The first link of a robot finger has a bare core that needs a smooth outer skin. The skin must also keep the knuckle's pin in place and guide the cords. Datum: that pin; x runs toward the fingertip, z toward the pad.

- Core: 12 × 11 mm, with its back corners rounded to 2.4 mm and its pad corners to 1 mm. Up to x 5.8 the back corners are square, to stop the skin. The pin is 12 mm long, flush with the core's sides.
- The knuckle bends 90° toward the pad. The palm leaves room 8.2 mm round the pin and 16.2 mm wide.
- The next link's pin is at x 29, and its skin sweeps 8 mm round it.
- A 1.6 mm tendon runs along the pad side to an eye at x 20.6, which must stay clear.
- Two 1.6 mm elastic cords run along the back, 4.2 mm each side of the middle and at z −7.5. They must not slip off sideways. One of them ends on this skin, in a 3.8 mm knot that pulls toward the fingertip with about 1.8 N as fitted.
- The skin slides on from the front. 120 a year, handled daily.

A 1.6 mm wall round the core, with 0.1 mm a side for adhesive, gives a finger 15.4 mm wide and 14.4 mm thick. The wall thins to 1.0 mm under the tendon and where the flanks turn in toward the back, and to 0.9 mm under the elastic cords. Sintered PA12 suits the openings, and tumbling gives a smooth surface.

Two cheeks reach 4 mm back past the knuckle's pin and cover its ends, so it can't work out. Their rounded corners sweep 7.3 mm, inside the palm's 8.2 mm. Between them the skin is open on the pad side up to x 6.2, which lets the knuckle fold. On the back it is open up to x 5.8, where it stops against the core's square corners.

Toward the back, the cheeks end at z −4, with an edge 0.8 mm thick. The flanks turn in there, so cheeks as deep as the rest of the skin would taper from 1.5 mm to under 0.5 mm beyond z −5.1 and to nothing at z −6.5, which won't sinter cleanly or stand daily handling. The shorter cheeks still cover the pin, but leave up to 1.5 mm of the core's sides bare behind x 5.8.

At the front, the flanks are cut to an 8.2 mm radius about the next pin, clear of the next skin. The pad side already ends at x 15, short of the tendon's eye, and is hollowed 0.6 mm to guide the tendon.

On the back, each elastic cord lies in a shallow groove and passes a small eye with a 2.1 mm hole, which holds it sideways. The knot of the cord that ends here lies behind its eye, and is too big for the hole.

The model, in build123d:

```python
"""Base sleeve."""

import math
from collections import namedtuple
from build123d import *

PLAY = 0.3  # between printed faces that move
SEAT = 0.1  # a side, where printed pieces are pushed together or bonded
Digit = namedtuple("Digit", "width height tongue pad_r back_r")
FINGER = Digit(12, 11, 6.4, 1, 2.4)
SKIN = 1.6
BASE_L = 29
KNUCKLE_CHEEK, CHEEK, CHEEK_R = 4, 5.6, 3  # how far a sleeve reaches back over its pin
SWING_R = 8.2  # room for a cheek round its pin
BASE_BRIDGE = 6.2
ELASTIC_Y, ELASTIC_Z, ELASTIC_HOLE = 4.2, -7.5, 2.1  # return cords lie in grooves along a finger's back
GUIDE_X, GUIDE_R = (9.8, 12.4), 1.9  # and pass an eye on each sleeve
FACET = (-1.6, 1.6, 1.6)  # a sleeve's flank turns in toward the back: from what height, how far, and the corner's radius
CHEEK_BACK = -4  # so the cheeks end at this height, where they are still 0.8 thick
ADD, CUT, KEEP = Mode.ADD, Mode.SUBTRACT, Mode.INTERSECT


def outline(plane, corners):
    """A face through corners (u, v) or (u, v, radius)."""
    face = Face(Wire.make_polygon([c[:2] for c in corners]))
    for u, v, *radius in corners:
        if radius:
            face = face.fillet_2d(radius[0], [min(face.vertices(), key=lambda p: math.hypot(p.X - u, p.Y - v))])
    return plane.location * face


def rectangle(u0, u1, v0, v1, *radius):
    return [(u0, v0, *radius), (u1, v0, *radius), (u1, v1, *radius), (u0, v1, *radius)]


def prism(plane, corners, start, end, mode=ADD):
    """An outline on the plane, extruded along its normal from start to end."""
    extrude(outline(plane.offset(start), corners), amount=abs(end - start), dir=plane.z_dir * math.copysign(1, end - start), mode=mode)


def side(corners, y0, y1, mode=ADD, at=Location()):
    prism(Plane(at * Plane.XZ.location), corners, -y0, -y1, mode)


def plan(corners, z0, z1, mode=ADD, at=Location()):
    prism(Plane(at), corners, z0, z1, mode)


def across(corners, x0, x1, mode=ADD, at=Location()):
    prism(Plane(at * Plane.YZ.location), corners, x0, x1, mode)


def block(x0, x1, y0, y1, z0, z1, mode=ADD, at=Location()):
    plan(rectangle(x0, x1, y0, y1), z0, z1, mode, at)


def boss(start, end, d, mode=ADD, at=Location(), end_d=None):
    """A cylinder, or with end_d a cone, from one point to another."""
    way = Vector(end) - Vector(start)
    foot = Plane(start, z_dir=way)
    add(at * (Solid.make_cone(d / 2, end_d / 2, way.length, foot) if end_d else Solid.make_cylinder(d / 2, way.length, foot)), mode=mode)


def hole(start, end, d, at=Location(), end_d=None):
    boss(start, end, d, CUT, at, end_d)


def section(size, grow=0):
    """A core's section, or one that stands so far outside it."""
    y, z = size.width / 2 + grow, size.height / 2 + grow
    return [(-y, -z, size.back_r + grow), (y, -z, size.back_r + grow), (y, z, size.pad_r + grow), (-y, z, size.pad_r + grow)]


def shoulder(size):
    return size.height / 2 + PLAY


def add_sleeve(size, length, cheek, front, bridge, swing):
    """A sleeve with cheeks over its pin. front: the corners of its far end, from the back to the pad; swing: the room round the next pin."""
    y, z, inner = size.width / 2 + SEAT + SKIN, size.height / 2 + SEAT + SKIN, size.width / 2 + SEAT
    (crease, inset, corner), pad = FACET, section(size, SEAT + SKIN)[2:]
    across([(-y, crease), (inset - y, -z, corner), (y - inset, -z, corner), (y, crease), *pad] if size is FINGER else section(size, SEAT + SKIN), -CHEEK, length)
    side([(-cheek, z, CHEEK_R), (-cheek, CHEEK_BACK, CHEEK_R), (shoulder(size), CHEEK_BACK), (shoulder(size), -z), *((length + u, v * z, *r) for u, v, *r in front)], -y, y, KEEP)
    across(section(size, SEAT), -CHEEK, length, CUT)
    plan(rectangle(-2 * CHEEK, bridge, -inner - SEAT, inner + SEAT, 1 if size is FINGER else 4), 0, z, CUT)
    block(-2 * CHEEK, shoulder(size), -inner - SEAT, inner + SEAT, -z, 0, CUT)
    hole((length, -y, 0), (length, y, 0), 2 * swing)


def add_cord_ways(length, radius=22, depth=0.6):
    """The bridge is hollowed for the tendon, and the back grooved for the return cords."""
    z = FINGER.height / 2 + SEAT + SKIN + radius - depth
    hole((0, 0, z), (length, 0, z), 2 * radius)
    for y in (-ELASTIC_Y, ELASTIC_Y):
        across([(y - GUIDE_R, -6), (y - GUIDE_R, ELASTIC_Z - GUIDE_R, GUIDE_R - 0.1), (y + GUIDE_R, ELASTIC_Z - GUIDE_R, GUIDE_R - 0.1), (y + GUIDE_R, -6)], *GUIDE_X)
        hole((0, y, ELASTIC_Z), (length, y, ELASTIC_Z), ELASTIC_HOLE)


with BuildPart() as sleeve:
    add_sleeve(FINGER, BASE_L, KNUCKLE_CHEEK, [(-6, -1), (-6, 0.65), (-11.5, 0.65), (-14, 1)], BASE_BRIDGE, SWING_R)
    add_cord_ways(BASE_L)

result = sleeve.part
```
